Please design the turning half of our wafer robot's elbow. A belt drives it through 200°, and it carries the forearm.

It runs on a fixed 8 mm post. Measure heights from the post's shoulder. Two bearings, 8 × 16 × 5 mm, sit at 0 to 5 and 15 to 20 mm, with a spacer 10.5 mm across between their inner rings. The HTD 3M belt is 6 mm wide and runs from 2 to 8 mm up. It comes from a 60-tooth pulley that turns the elbow twice as far as the shoulder and guides the belt's lower edge.

The forearm's underside lies 20 mm up and has holes for four M3 screws on a 23 mm circle. Around the part are the upper arm's floor, 1 mm below the shoulder, its wall, 19 mm from the axis, and its cover, 14 to 18 mm up, with a 31 mm hole. The drive's peak puts 14 N m on the elbow. Yearly need: 20.

Belt wheel, bearing housing and forearm seat are one piece, so no joint between them can slip or add run-out. It is turned from 6061-T6, then its grooves are milled and it is anodised.

The ratio asks for 30 teeth. Their pitch radius is 14.3 mm, so the peak of 14 N m pulls the belt with about 980 N. That pull acts 5 mm up, between the two bearings, and so doesn't overhang them. But it is some 14 times what the belt can take: 6 mm of 3M belt with glass cords is good for about 70 N, and at the peak it would jump teeth or break. The drive's designer is therefore asked to limit the torque that reaches the shoulder to 2 N m, with the friction of the drive's own gear not counted in. That puts 1 N m on the elbow and 70 N on the belt, and the pulley keeps its shape. The arm must not run before this limit is set.

Each end has a 16 mm seat, 5 mm deep and bored 0.008 mm tight for the outer ring. The 14 mm bore between them leaves a 1 mm shoulder for each ring and clears the spacer.

The flange is above the teeth, 0.4 mm over the belt, because the other pulley guards the lower edge. From there a 30 mm hub rises through the cover's hole with 0.5 mm to spare. Its head has four M3 threads, with 2 mm of metal on either side. The full peak would put 14/(4 × 0.0115) = 304 N on each screw; the limited torque of 1 N m puts 22 N there.

The model, in CadQuery:

```python
"""Elbow pulley."""

import math
import cadquery as cq

PITCH = {3: 0.5, 4: 0.7, 5: 0.8, 6: 1, 8: 1.25, 12: 1.75}
TIGHT = 0.008

BELT_PITCH = 3
PULLEY_H = 10
TEETH_Z = (1.6, 9)
ELBOW_TEETH = 30
HUB_D = 30
HUB_H = 20
HUB_CIRCLE = 23
PIVOT_OD = 16
PIVOT_W = 5
CHAMFER = 0.3


def tap(places, size, depth):
    """A blind metric thread, with its core hole three pitches deeper."""
    return places.cboreHole(size - PITCH[size], size, depth, depth + 3 * PITCH[size])


def pitch_radius(teeth):
    return teeth * BELT_PITCH / (2 * math.pi)


def tip_radius(teeth):
    return pitch_radius(teeth) - 0.38


def toothed(teeth, z0, z1):
    section = (
        cq.Sketch()
        .circle(tip_radius(teeth))
        .parray(tip_radius(teeth) - 0.28, 0, 360, teeth)
        .circle(1, mode="s")
        .reset()
        .vertices()
        .fillet(0.25)
        .reset()
        .circle(PIVOT_OD / 2, mode="s")
    )
    return cq.Workplane("XY", origin=(0, 0, z0)).placeSketch(section).extrude(z1 - z0)


teeth = ELBOW_TEETH

low, high = (PULLEY_H - z for z in TEETH_Z[::-1])
bore, neck, rim = (PIVOT_OD - TIGHT) / 2, tip_radius(teeth) - 2.75, tip_radius(teeth) + 2

# The outline (radius, z), revolved about z.
body = (
    cq.Workplane("XZ")
    .polyline([
        (bore + CHAMFER, 0),
        (neck, 0),
        (neck, high),
        (rim - CHAMFER, high),
        (rim, high + CHAMFER),
        (rim, PULLEY_H - CHAMFER),
        (rim - CHAMFER, PULLEY_H),
        (HUB_D / 2, PULLEY_H),
        (HUB_D / 2, HUB_H - CHAMFER),
        (HUB_D / 2 - CHAMFER, HUB_H),
        (bore + CHAMFER, HUB_H),
        (bore, HUB_H - CHAMFER),
        (bore, HUB_H - PIVOT_W),
        (7, HUB_H - PIVOT_W),
        (7, PIVOT_W),
        (bore, PIVOT_W),
        (bore, CHAMFER),
    ])
    .close()
    .revolve(360, (0, 0, 0), (0, 1, 0))
)

wheel = toothed(teeth, low, high).union(body)
hub_screws = (
    wheel.faces(">Z")
    .workplane(origin=(0, 0, HUB_H))
    .polarArray(HUB_CIRCLE / 2, 45, 360, 4)
)
result = tap(hub_screws, 3, 6)
```
